A drive wheel sticks out through the side of our reception robot, and shoes and bags must be kept off it. Please design the cover; 24 a year, white, indoors.

Datum: the skirt's flat outer face is x 0, y 0 is the axle, z is height from the floor. The tyre is 150 mm in diameter, spans x 12 to 46, and has its axle at z 75, moving 10.5 mm up and down. The skirt's opening around it is 168 mm long and 170 mm high, with rounded top corners. The cover must hide the opening and lie against the skirt.

Inside, against the skirt and above z 180, leave room for a holding block 60 mm long, 20 mm deep and at least 20 mm high. Stay within x 75, and at least 25 mm off the floor.

Shoes will hit this cover and people may try to step on it, so the roof slopes at 43°: from z 228 at the skirt to 170 at the outside. Nothing rests on it, and the high inner edge makes room for the holding block.

It is a hollow shape open toward the skirt and the floor, which suits vacuum forming in ABS over a simple tool. The length tapers from 184 mm at the skirt to 172 mm outside, about 5.5° a side, so it leaves the tool freely. The 7 mm outer edge radius keeps the sheet from thinning sharply there.

With a 3 mm wall and 62 mm of depth, the outer face stays 13 mm off the tyre. The roof clears the raised tyre by about 18 mm. The rim overlaps the skirt's opening by 8 mm at each end, and the lower edge is trimmed 30.5 mm above the floor.

The model, in CadQuery:

```python
"""Fender."""

import math
import cadquery as cq

WALL = 3
SEAM = 0.15
PAST_RIM = 8  # a forming tool runs on past the trim line
HEM = 30
FENDER = dict(out=62, inner=(92, 228, 70), outer=(86, 170, 64), edge=7)  # half length, top, corner radius


def fender_body(inset):
    f = FENDER
    slope = (f["inner"][1] - f["outer"][1]) / f["out"]
    sections = []
    for x in (-PAST_RIM, f["out"] - inset):
        half, top, radius = (a + (b - a) * x / f["out"] for a, b in zip(f["inner"], f["outer"]))
        half -= inset
        top -= inset * math.hypot(1, slope)
        bottom = x / 10
        section = (
            cq.Sketch()
            .polygon([(half, bottom), (half, top), (-half, top), (-half, bottom), (half, bottom)])
            .vertices(">Y")
            .fillet(radius - inset)
            .reset()
            .vertices("<Y")
            .fillet(12 - inset)
            .reset()
        )
        sections.append(section.moved(cq.Location(cq.Vector(0, 0, x))))
    return (
        cq.Workplane("YZ")
        .placeSketch(*sections)
        .loft(ruled=True)
        .faces(">X")
        .edges()
        .fillet(f["edge"] - inset)
    )


fender = (
    fender_body(0)
    .cut(fender_body(WALL))
    .intersect(
        cq.Workplane("YZ", origin=(SEAM, 0, 0))
        .center(0, HEM + 200.5)
        .rect(400, 400)
        .extrude(100)
    )
)

result = fender
```
